800 a year, four in each robot: a link that holds an arm servo by its output and opposite bearing, and joins it to the next member.

Put the origin on the servo's output axis, x along that axis, in the middle of the case. The horn and the bearing disc present flat faces at x ±14.3, each 16 in diameter. Each has two M2 threads at y ±4.03, z −4.03, and a centre screw with a 5.8 head that must stay within reach.

The next member has a flat face at z 16.6, square to z. It is either another horn, with four M2 threads at x and y ±4.03 and a centre screw with a 5.8 head, or a plate with two holes on the same 11.4 circle, which may sit at any of its quarter turns.

The case is 19.6 wide, ends 7.8 from the axis on one side and 28 on the other. Its long end swings to within 70° of the +z direction. Servos stall at 0.64 N m. Indoors, dry.

This is a short U with flat faces at fixed places, so I fold it from 1.2 mm aluminium 5052 cut by laser. The cheeks lie against the discs at x ±14.3, which makes it 31 mm wide outside. The web's outer face is at z 16.6.

The web carries the full pattern of four 2.2 mm holes round a 7.5 mm opening, so one shape fits either neighbour. The centre screw's head drops into the opening.

Width matters for the swing. At 70° the case's flank passes the web's edge; with a web 19 mm wide it clears by 1.4 mm, and a wider one would clear by less. The cheeks end 8.5 mm past the axis.

At stall the two cheek screws on the horn side, 8.06 mm apart, take 0.64 / 0.00806 = 79 N each. On a 2 mm screw in 1.2 mm sheet that is 33 MPa of bearing pressure, which is low. Each bend has a window 6.5 mm wide, and a 2 mm slot runs from each cheek's opening to its tip.

CAD program (build123d, mm):

```python
"""Arm fork. Shoulder and elbow fork: the web takes a horn or the upper arm."""

import math
from build123d import *

T = 1.2
BEND_R = 1.2
BEND = BEND_R + T  # from the outside corner to the start of the flat
SLOT_R = 0.6
M2_CLEAR = 2.2
FORK_IN = 14.3
FORK_OUT = FORK_IN + T
DISC_D = 16
HORN_CIRCLE = 11.4
HORN_HOLE = HORN_CIRCLE / 2 * math.sqrt(0.5)
EYE_D, EYE_SLOT = 7.5, 2
FORK_W, FORK_TIP = 19, 8.5
ARM_FORK_DEPTH, ARM_FORK_WINDOW = 16.6, (6.5, 5)


def level(z):
    """A sketch plane (x, y) whose sheet lies above z."""
    return Plane.XY.offset(z)


def side(x):
    """A sketch plane (y, z) for a sheet whose outer face lies at x."""
    return Plane.YZ.offset(x - T if x > 0 else x)


def outline(corners, mode=Mode.ADD):
    """A polygon in the open sketch. A corner is (u, v) or (u, v, radius)."""
    face = Face(Wire.make_polygon([c[:2] for c in corners]))
    for u, v, r in (c for c in corners if len(c) == 3):
        face = face.fillet_2d(r, [face.vertices().sort_by_distance((u, v, 0))[0]])
    add(face if face.normal_at().Z > 0 else -face, mode=mode)


def flipped(corners):
    return [(-c[0], *c[1:]) for c in reversed(corners)]


def symmetric(half):
    return half + flipped(half)


def panel(u0, u1, v0, v1, r=0, mode=Mode.ADD):
    """A rectangle between four edges."""
    outline([(u, v, r) if r else (u, v) for u, v in ((u0, v0), (u1, v0), (u1, v1), (u0, v1))], mode)


def holes(places, d):
    with Locations(*places):
        Circle(d / 2, mode=Mode.SUBTRACT)


def bend(start, end, one, other):
    """A right-angle bend along the outside corner from start to end; its two walls run away toward one and other."""
    start, end, one, other = Vector(start), Vector(end), Vector(one), Vector(other)
    with BuildSketch(Plane(start + (one + other) * BEND, x_dir=-one, z_dir=one.cross(other))) as quarter:
        Circle(BEND)
        Circle(BEND_R, mode=Mode.SUBTRACT)
        Rectangle(BEND, BEND, align=Align.MIN, mode=Mode.INTERSECT)
    extrude(quarter.sketch, amount=(end - start).length, dir=(end - start).normalized())


def eye(v, tip, slot=0):
    """The opening and two screw holes of a fork's cheek at (0, v); tip is 1 or -1, the way to the cheek's end."""
    holes([(0, v)], EYE_D)
    holes([(u, v + tip * HORN_HOLE) for u in (-HORN_HOLE, HORN_HOLE)], M2_CLEAR)
    if slot:
        panel(-slot / 2, slot / 2, v, v + tip * DISC_D, mode=Mode.SUBTRACT)


def horn_pattern(u=0, v=0):
    holes([(u, v)], EYE_D)
    with Locations((u, v)), GridLocations(2 * HORN_HOLE, 2 * HORN_HOLE, 2, 2):
        Circle(M2_CLEAR / 2, mode=Mode.SUBTRACT)


X = Vector(1, 0, 0)
Z = Vector(0, 0, 1)
BOTH = (-1, 1)

top, half = ARM_FORK_DEPTH, FORK_W / 2
window, reach = ARM_FORK_WINDOW[0] / 2, ARM_FORK_WINDOW[1]
with BuildPart() as fork:
    with BuildSketch(level(top - T)):
        panel(BEND - FORK_OUT, FORK_OUT - BEND, -half, half)
        for s in BOTH:
            panel(s * (FORK_OUT - reach), s * FORK_OUT, -window, window, SLOT_R, Mode.SUBTRACT)
        horn_pattern()
    extrude(amount=T)
    for s in BOTH:
        for k in BOTH:
            bend((s * FORK_OUT, k * window, top), (s * FORK_OUT, k * half, top), -s * X, -Z)
        with BuildSketch(side(s * FORK_OUT)):
            outline(symmetric([(half, -FORK_TIP, 1.2), (half, top - BEND)]))
            panel(-window, window, top - reach, top, SLOT_R, Mode.SUBTRACT)
            eye(0, -1, EYE_SLOT)
        extrude(amount=T)

result = fork.part
```
